A doner spit, an upright bar 18 mm square, needs a support near its foot that carries the whole stack of meat and turns with it. Slim stacks, with a foot of about 120 mm, stand on it directly. Full stacks stand on a loose plate, 250 or 350 mm across and only 2 to 3 mm thick, which drops over the bar and lies on this support. The load is 981 N, and a thin loose plate passes it on at the support's rim. The piece lives in hot fat and salt and is scrubbed daily together with the spit, from which it never has to come off. We need 200 a year.

The load sits at the rim and the bar holds only the middle, so bending beside the bar sets the thickness. For a round plate held at about 20 mm and loaded at 120, the stress is roughly 1.9 x F / t². At 4 mm that gives 1.9 x 981 / 16 = 117 MPa, against a yield of about 205 for stainless 304. At 3 mm it would be 207, which is too much.

The 120 mm disc covers a slim stack's foot and gives the loose plates a broad seat. The square hole is 18.2 mm, so the disc slides along the bar with 0.1 mm a side and can be welded there, which leaves no joint to work loose. It is a flat laser-cut blank without bends or pockets, and a brush reaches all of it but the gap round the bar. Left open, that gap would hold fat and salt, so it must be welded shut all round, on both faces. The upper seam is dressed flush: the loose plates' holes are 18.4 mm square, 0.2 mm a side clear of the bar, and would ride up on a bead.

CAD program (OpenSCAD, mm):

```openscad
// Meat plate.

$fn = 180;

spit_square = 18;
meat_plate = [120, 4];  // welded on; it alone carries the slim stack
eps = 0.01;

linear_extrude(meat_plate[1])
    difference() {
        circle(d = meat_plate[0]);
        square(spit_square + 0.2, center = true);
    }
```
